This table carries 2 kg over 20 mm on two rows of 2.5 mm balls, 24.5 mm apart and 9 mm below its tooling face, with about 150 N on the worst ball. Measured back from its front end, the fixed guide inside (24.37 mm wide, top 6 mm below the tooling face) spans 1.1 to 46.1 mm closed and 21.1 to 66.1 mm open; tools use M4 threads 20 mm apart, with 4 mm dowels midway, at 8 and 36 mm, 7 mm bolt heads pass down the middle at 18 and 50 mm, and each side takes an M4 pair 8.5 mm apart, centred at 35.5 mm. An end plate fits the front with M3 screws 15 mm off centre and 4.7 mm down, and 2 mm pins 10 mm off centre and 2.9 mm down; the fixed body lies 12.5 mm down, and 6,000 are needed a year, indoors.

The ball grooves run in the table itself, so the whole piece must be hard: 440C stainless at 58 HRC. The channel is milled from wrought bar: casting it to shape would save work, but leave pores and coarse carbides in the grooves, where the balls would start pits. Holes and threads are cut soft, then grooves, sides and lands are ground.

A length of 67 mm keeps the guide covered at both ends of the stroke. The channel is 24.8 mm wide and clears the guide by 0.2 mm a side and 0.5 mm above, under a 5.2 mm roof. Its ends have 30° lead-ins for scrapers and balls.

Only two lands, 8.5 mm wide and 0.3 mm proud, form the tooling face, so little hard steel has to be ground flat. One dowel seat is a slot, to allow for pitch errors. The M4 tooling threads go right through, and screws may enter by only 5 mm before they near the guide.

CAD program (CadQuery, mm):

```python
"""Table. x runs across from the middle, y forward from the fixed body's rear, z up from its underside: the front end lies at y = 68, the tooling face at z = 30."""

from math import cos, isclose, radians, sqrt, tan
import cadquery as cq

# Taps: thread size, its depth, and the full-size depth of the tap drill
PITCH = {2: 0.4, 3: 0.5, 4: 0.7, 5: 0.8}
DRILL_POINT = 140
EDGE = 0.3
SEAL_LEAD = 30  # degrees, wherever a seal is pushed past an edge
LEAD_L = EDGE / tan(radians(SEAL_LEAD))
MOUNT_Y = (18, 50)
DOWEL_D = 4
DOWEL_DEPTH = 4
DOWEL_SLOT_L = 5
DOWEL_FLOOR_R = 0.5
PIN_D = 2
PIN_HOLE_DEPTH = 3.3
HEIGHT = 30
TABLE_W, TABLE_REAR, TABLE_FRONT, TABLE_Z = 38, 1, 68, 18
LAND_IN, LAND_OUT, LAND_H = 5.7, 14.2, 0.3
DECK_Z = HEIGHT - LAND_H
SHOULDER_W, SHOULDER_ANGLE, SKIRT_CHAMFER = 1.2, 30, 1.5
SHOULDER_H = SHOULDER_W / tan(radians(SHOULDER_ANGLE))
CHANNEL_W, CHANNEL_TOP, CHANNEL_R = 24.8, 24.5, 1
TOP_TAP_X, TOP_TAP_Y, TOP_TAP = 10, (32, 60), (4, 7, 7)  # through; tooling screws may go 5 deep
ACCESS_D = 9
PAD_Y, PAD_L, PAD_DEPTH, PAD_R = 32.5, 19, 1, 0.5
PAD_TAP_PITCH, PAD_TAP_Z, PAD_TAP = 8.5, 24.7, (4, 4, 5.1)
PLATE_SCREW_X = 15
PLATE_SCREW_Z = 25.3
PLATE_SCREW_TAP = (3, 6.5, 8)
PLATE_PIN_X, PLATE_PIN_Z = 10, 27.1  # two pins in blind holes place the plate on the table
BALL_D, RACE_X, RACE_Z = 2.5, 12.25, 21  # balls are picked in 2 micron steps to take up the grinding tolerance
CONTACT_ANGLE, ROOT_W, ROOT_REACH = 45, 0.6, 1.45  # the root relief clears the wheel and holds grease
ARCH_R = 0.52 * BALL_D  # flanks of the gothic arches
ARCH_OFFSET = (ARCH_R - BALL_D / 2) * cos(radians(CONTACT_ANGLE))  # a flank's centre lies so far past the ball's, both ways
UP = (0, 0, 1)
FRONT = (0, 1, 0)
REAR = (0, -1, 0)
SIDES = (-1, 1)


def across(y, z=0):
    """The cross-section plane at y: x across, the sketch's y up from z, its normal to the rear."""
    return cq.Workplane("XZ", origin=(0, y, z))


def rounded_rect(width, height, r):
    return cq.Sketch().rect(width, height).vertices().fillet(r)


def round_piece(points):
    """A round piece about z, from the (diameter, z) corners of half its section."""
    return cq.Workplane("XZ").polyline([(d / 2, z) for d, z in points]).close().revolve(360, (0, 0, 0), (0, 1, 0))


def point_length(d, angle=DRILL_POINT):
    return d / 2 * tan(radians(90 - angle / 2))


def stepped_hole(*steps, mouth=EDGE, point=DRILL_POINT):
    """A hole below z = 0 of (diameter, depth) steps, with a chamfered mouth and a drill's point."""
    corners, top = [(0, 0), (steps[0][0] + 2 * mouth, 0)], mouth
    for d, depth in steps:
        if depth > top:
            corners += [(d, -top), (d, -depth)]
            top = depth
    return round_piece([*corners, (0, -top - point_length(corners[-1][0], point))])


def tapped_hole(tap, point=DRILL_POINT):
    d, depth, drilled = tap
    return stepped_hole((d, depth), (d - PITCH[d], drilled), mouth=d / 20, point=point)


def funnel(*corners):
    """A round hollow below z = 0 through (diameter, depth) corners."""
    return round_piece([(0, 0), *[(d, -depth) for d, depth in corners], (0, -corners[-1][1])])


def cut_holes(piece, hole, facing, places):
    """Sinks the hole into the piece, at places on a face that looks toward facing."""
    for place in places:
        piece = piece.cut(hole.val().moved(cq.Plane(origin=place, normal=facing).location))
    return piece


def dowel_slot():
    """The locating slot below z = 0, along y, with its chamfer."""
    mouth = cq.Workplane("XY").slot2D(DOWEL_SLOT_L + 2 * EDGE, DOWEL_D + 2 * EDGE, 90).extrude(-EDGE, taper=45)
    return cq.Workplane("XY").slot2D(DOWEL_SLOT_L, DOWEL_D, 90).extrude(-DOWEL_DEPTH).union(mouth)


def raceway():
    """The room of a loaded ball row, to the rear of y = 0: gothic arches that touch the balls at the contact angle, and a relief at each root."""
    apex = sqrt(ARCH_R**2 - ARCH_OFFSET**2) - ARCH_OFFSET
    relief = across(0).rect(2 * ROOT_REACH, ROOT_W).extrude(TABLE_FRONT)
    return (
        across(0)
        .moveTo(-apex, 0)
        .radiusArc((0, apex), ARCH_R)
        .radiusArc((apex, 0), ARCH_R)
        .radiusArc((0, -apex), ARCH_R)
        .radiusArc((-apex, 0), ARCH_R)
        .close()
        .extrude(TABLE_FRONT)
        .union(relief)
    )


def table_outline():
    """The right half of the table's outside, from the skirt's chamfer up to the deck's edge."""
    side = TABLE_W / 2
    return [(side - SKIRT_CHAMFER, TABLE_Z), (side, TABLE_Z + SKIRT_CHAMFER), (side, DECK_Z - SHOULDER_H), (side - SHOULDER_W, DECK_Z)]


def mirrored(half):
    return [*half, *[(-x, z) for x, z in half[::-1]]]


table = (
    across(TABLE_FRONT)
    .polyline(mirrored(table_outline()))
    .close()
    .extrude(TABLE_FRONT - TABLE_REAR)
    .faces("|Y")
    .edges()
    .chamfer(EDGE)
)

# Ground lands
table = table.union(
    cq.Workplane("XY", origin=(0, 0, DECK_Z))
    .pushPoints([(side * (LAND_IN + LAND_OUT) / 2, (TABLE_REAR + TABLE_FRONT) / 2) for side in SIDES])
    .rect(LAND_OUT - LAND_IN + 2 * LAND_H, TABLE_FRONT - TABLE_REAR - 2 * EDGE)
    .extrude(LAND_H, taper=45)
)

# Channel and raceways
table = table.cut(
    across(TABLE_FRONT, TABLE_Z)
    .placeSketch(rounded_rect(CHANNEL_W, 2 * (CHANNEL_TOP - TABLE_Z), CHANNEL_R))
    .extrude(TABLE_FRONT)
)
for side in SIDES:
    table = table.cut(raceway().translate((side * RACE_X, TABLE_FRONT, RACE_Z)))

# Lead-ins for scrapers and balls
for y, facing, inward in ((TABLE_REAR, REAR, -1), (TABLE_FRONT, FRONT, 1)):
    table = table.cut(
        across(y, TABLE_Z)
        .placeSketch(rounded_rect(CHANNEL_W + 2 * EDGE, 2 * (CHANNEL_TOP - TABLE_Z + EDGE), CHANNEL_R + EDGE))
        .extrude(inward * 2 * LEAD_L, taper=SEAL_LEAD)
    )
    table = cut_holes(table, funnel((BALL_D + 2 * EDGE, 0), (BALL_D - 2 * EDGE, 2 * LEAD_L)), facing, [(side * RACE_X, y, RACE_Z) for side in SIDES])

# Top: tooling threads, bolt access, dowel hole and slot
table = cut_holes(table, tapped_hole(TOP_TAP), UP, [(side * TOP_TAP_X, y, HEIGHT) for side in SIDES for y in TOP_TAP_Y])
table = cut_holes(table, stepped_hole((ACCESS_D, DECK_Z - TABLE_Z)), UP, [(0, y, DECK_Z) for y in MOUNT_Y])
table = cut_holes(table, stepped_hole((DOWEL_D, DOWEL_DEPTH), point=180), UP, [(0, TOP_TAP_Y[1], DECK_Z)])
table = table.cut(dowel_slot().translate((0, TOP_TAP_Y[0], DECK_Z)))
table = (
    table.faces("|Z")
    .filter(lambda face: isclose(face.Center().z, DECK_Z - DOWEL_DEPTH, abs_tol=1e-4))
    .edges()
    .fillet(DOWEL_FLOOR_R)
)

# Striker pads
for side in SIDES:
    table = table.cut(
        cq.Workplane("XY", origin=(side * TABLE_W / 2, PAD_Y, 0))
        .placeSketch(rounded_rect(2 * PAD_DEPTH, PAD_L, PAD_R))
        .extrude(HEIGHT)
    )
    table = cut_holes(table, tapped_hole(PAD_TAP, point=180), (side, 0, 0), [(side * (TABLE_W / 2 - PAD_DEPTH), PAD_Y + end * PAD_TAP_PITCH / 2, PAD_TAP_Z) for end in SIDES])

table = cut_holes(table, tapped_hole(PLATE_SCREW_TAP), FRONT, [(side * PLATE_SCREW_X, TABLE_FRONT, PLATE_SCREW_Z) for side in SIDES])
table = cut_holes(table, stepped_hole((PIN_D, PIN_HOLE_DEPTH)), FRONT, [(side * PLATE_PIN_X, TABLE_FRONT, PLATE_PIN_Z) for side in SIDES])

result = table
```
